- A short drive shaft, 9.2 mm over its corners, turns at 1,150 rpm between a gear case and a walking belt's side rail. Fingers and laces must not reach it.
- Datum: the floor of a round seat in the gear case, on the shaft's axis.
- Seat: 32.2 mm bore, 6 mm deep.
- A cover wall stands about 11 to 16 mm from the datum, with a 34 mm hole.
- The rail's face is 56 mm from the datum; its bore there is 28 mm.
- The guard stands still and carries only a chance knock.
- The belt unit comes off sideways for service, and the guard must then come free by hand.
- Dry, indoors. Quantity: 80 a year.

A piece of ABS tube covers the whole gap. At 32 mm outside it slips into the gear's seat and passes through the cover's hole with 1 mm around it. The seat leaves only 0.2 mm, and extruded tube can run that much over size, so where the end binds I sand it until it slips in by hand.

The rail's bore is only 28 mm, so the tube's end can't enter it. The rail itself keeps the guard in place, and no screw or glue is needed. I saw it to 55.5 mm, which leaves 0.5 mm of end play. Gear case and belt unit can each shift 0.3 mm in their screw holes, and together they could close it. So the belt unit is held outward while its screws are tightened, and the guard isn't squeezed between gear and rail.

The wall is 3 mm, stiff enough for a knock. The 26 mm bore leaves over 8 mm around the shaft's corners, so a shaft that runs a little out of line still doesn't touch.

CAD program (FreeCAD, mm):

```python
"""Shaft guard."""

import FreeCAD as App
import Part
from FreeCAD import Vector

TRACK_X = 195
TRACK_IN = 97
TRACK_RAIL = 8
SHAFT_GUARD = (32, 3)
GUARD_SEAT_X = 34


def make_shaft_guard():
    """It sits in the gear case and passes through the cover's wall, and the belt's side rail keeps it there."""
    d, wall = SHAFT_GUARD
    return sleeve(d, d - 2 * wall, TRACK_X - TRACK_IN - TRACK_RAIL - GUARD_SEAT_X - 0.5)


def sleeve(outer, inner, length):
    return Part.makeCylinder(outer / 2, length).cut(Part.makeCylinder(inner / 2, length))


result = make_shaft_guard()
Part.show(result)
```
